Crews plug a drone's battery in by hand many times a day. Your part holds the socket, so that the thin cover around it takes none of the force. Allow 100 N, push or pull, along the socket's axis.

Measure from the frame plate's top, z = 0, and from the aircraft's centre plane, y outward. The middle of the socket's back face is at y = 80.9 mm, z = 24.3 mm, and the socket points outward, 3 degrees above level. It is fixed by two M3 screws from the front, 11 mm above and below its middle. Its tail, 21 mm wide, 8 mm high and 6 mm long, sticks out behind with the leads.

The plate has two M3 threads at y = 89.7 mm, 7 mm either side of the socket's axis. Dry inside the cover. 300 a year.

The job is a wall on a foot, so one bend in 2 mm 5052 sheet does it. That alloy folds without cracking.

The upright is 30 mm wide and leans back 3 degrees, which aims the socket square to its opening. With 100 N 23 mm above the bend, the stress is 2,300 / 20 = 115 MPa there, and up to 50 x 15.5 / 5.3 = 146 MPa beside the window. The sheet yields at roughly 190 MPa.

The foot is 14 mm long and points outward, under the socket, where the plate's threads are. A pull on the plug tips the stand about the foot's front edge, 4.5 mm beyond the screws, and loads each with about 270 N, which an M3 holds easily.

A 22 x 9 mm window passes the socket's tail with 0.5 mm to spare on each side. Nuts clinched into the upright above and below it take the socket's screws, so a socket can be changed from the front.

The part in build123d (millimetres):

```python
"""Socket stand. An angle on the frame plate, which takes the push and pull of a battery plug.

The solid's z = 0 is the plate's top. Its x points outward from the heel, which stands 80.15 mm from the aircraft's centre plane."""

import math
from build123d import *

M3_CLEAR = 3.4
CLINCH_HOLE = {3: 4.2, 4: 5.4}
ARM_Z = 390
CLAMP_H = 20.5
PLATE_T = 1.2
DECK_Z = ARM_Z + CLAMP_H
DECK_TOP = DECK_Z + PLATE_T
FORM_DRAFT = 3
GASKET_T = 5
GASKET_SQUEEZE = 1.6
CANOPY_Z = DECK_TOP + GASKET_T - GASKET_SQUEEZE
SOCKET_AT = (-121, 101, 437)
SOCKET_SCREW = 11
SOCKET_TAIL = (21, 8, 6)
SOCKET_SETBACK = 19
STAND_T, STAND_W, STAND_FOOT, STAND_SCREWS = 2, 30, 14, [(9.5, 7), (9.5, -7)]


def polar(r, degrees):
    return r * math.cos(math.radians(degrees)), r * math.sin(math.radians(degrees))


def turned(point, degrees):
    c, s = polar(1, degrees)
    return point[0] * c - point[1] * s, point[0] * s + point[1] * c


def outline(points, plane=Plane.XY):
    """A face through corners (x, y) or (x, y, radius)."""
    with BuildSketch() as sketch:
        Polygon(*[p[:2] for p in points], align=None)
        for x, y, radius in (p for p in points if len(p) > 2):
            fillet(sketch.vertices().sort_by_distance((x, y, 0))[0], radius)
    face = sketch.face()
    return plane * (face if face.normal_at().Z > 0 else -face)


PLUG_HOLES = [Pos(SOCKET_AT[0], s * SOCKET_AT[1], CANOPY_Z) * Rot(s * FORM_DRAFT, 0, 0) * Pos(0, 0, SOCKET_AT[2] - CANOPY_Z) * Rot(-s * 90, 0, 0) for s in (1, -1)]  # z outward
SOCKETS = [place * Pos(0, 0, -SOCKET_SETBACK) for place in PLUG_HOLES]
STAND_BACK = (SOCKETS[0] * Pos(0, 0, -STAND_T)).position
STAND_RISE = (STAND_BACK.Z - DECK_TOP) / math.cos(math.radians(FORM_DRAFT))


def upright(height, lean=FORM_DRAFT):
    """A place on the back of an angle's upright, that far from its heel; z points through the sheet."""
    return Rot(0, lean, 0) * Pos(0, 0, height) * Rot(0, 90, 0)


def angle_section(t, foot, tip, lean):
    """A sheet bent once, with its heel on the y axis: a foot along x, and an upright that leans over it, or back from it if lean is negative."""
    inner_corner = (t / math.cos(math.radians(lean)) + t * math.tan(math.radians(lean)), t, t)
    return outline([(0, 0, 2 * t), (foot, 0), (foot, t), inner_corner, turned((t, tip), -lean), turned((0, tip), -lean)], Plane.XZ)


STAND_TIP, STAND_WINDOW = STAND_RISE + SOCKET_SCREW + 5, (SOCKET_TAIL[1] + 1, SOCKET_TAIL[0] + 1, 3)

with BuildPart() as stand:
    extrude(angle_section(STAND_T, STAND_FOOT, STAND_TIP, -FORM_DRAFT), STAND_W / 2, both=True)
    with Locations(*STAND_SCREWS):
        Hole(M3_CLEAR / 2)
    with BuildSketch(upright(STAND_RISE, -FORM_DRAFT)):
        RectangleRounded(*STAND_WINDOW)
        with Locations((SOCKET_SCREW, 0), (-SOCKET_SCREW, 0)):
            Circle(CLINCH_HOLE[3] / 2)
    extrude(amount=STAND_T + 1, both=True, mode=Mode.SUBTRACT)

result = stand.part
```
